A robot's encoders keep their count from a small battery when the mains is off. The battery and its fuse board sit behind an opening in the base and must come out with the cover, for a quick change. Positions are (across, up) from the opening's centre, in mm.

- Opening 200 × 150 in a flat iron face; a cover of up to 290 × 240 finds room.
- M6 threads in the iron at (±114, ±87).
- Fuse board on four standoffs at (−82, 1), (−2, 1), (−82, 47) and (−2, 47).
- Battery holder on two standoffs at (52, −12) and (52, 60).
- Each standoff has a 4.2 shank that is fixed in the cover.
- The joint must keep out dust and splashes to IP54.
- Contents weigh about 100 g. 200 a year.

The load is next to nothing, so the cover only has to lie flat and seal. A plain sheet of S235, 3 thick, does both without bends or ribs. At 250 × 196 it overlaps the opening by 25 at the sides and 23 above and below. That is a wide land for a bead of liquid gasket, with the four screws in it.

The screw holes are 6.6, which gives the M6 screws some play against the threads in the iron. Six 4.2 holes take the standoffs, which are pressed in and sealed, so board and battery come away with the cover.

Laser cutting makes outline and holes in one pass, with no tool to pay for at 200 a year. The corners are rounded to 10 and the edges tumbled, as hands meet them at every battery change.

The model, in build123d:

```python
"""Battery hatch."""

from collections import namedtuple
from build123d import *

Metric = namedtuple("Metric", "pitch core clear head sink key")
M = {3: Metric(0.5, 2.5, 3.4, 5.5, 6.7, 2.5), 4: Metric(0.7, 3.3, 4.5, 7, 9, 3), 6: Metric(1, 5, 6.6, 10, 13.5, 5), 8: Metric(1.25, 6.8, 9, 13, 18, 6),
     10: Metric(1.5, 8.5, 11, 16, 22.5, 8), 12: Metric(1.75, 10.2, 13.5, 18, 27, 10), 16: Metric(2, 14, 17.5, 24, 34, 14)}
HATCH_SIZE = (250, 196)
HATCH_SCREWS = (228, 174)
SHEET = 3
BOARD_HOLES = (80, 46)


def corners(size, z=0):
    return [Pos(a * size[0] / 2, b * size[1] / 2, z) for a in (-1, 1) for b in (-1, 1)]


Sheet = namedtuple("Sheet", "size radius holes")  # holes: (x, y, diameter)
BOARD_AT, BATTERY_AT, BATTERY_SCREWS, STANDOFF_D = (-42, 24), (52, 24), 72, 4.2
BOARD_POSTS = [(BOARD_AT[0] + p.position.X, BOARD_AT[1] + p.position.Y) for p in corners(BOARD_HOLES)]
BATTERY_POSTS = [(BATTERY_AT[0], BATTERY_AT[1] + side * BATTERY_SCREWS / 2) for side in (-1, 1)]


def screw_holes(places):
    return [(p.position.X, p.position.Y, M[6].clear) for p in places]


HATCH_SHEET = Sheet(HATCH_SIZE, 10, screw_holes(corners(HATCH_SCREWS)) + [(x, y, STANDOFF_D) for x, y in BOARD_POSTS + BATTERY_POSTS])
sheet = HATCH_SHEET
thickness = SHEET

with BuildPart() as part:
    with BuildSketch():
        Circle(sheet.radius) if 2 * sheet.radius == sheet.size[0] else RectangleRounded(*sheet.size, sheet.radius)
        for x, y, d in sheet.holes:
            with Locations((x, y)):
                Circle(d / 2, mode=Mode.SUBTRACT)
    extrude(amount=thickness)

result = part.part
```
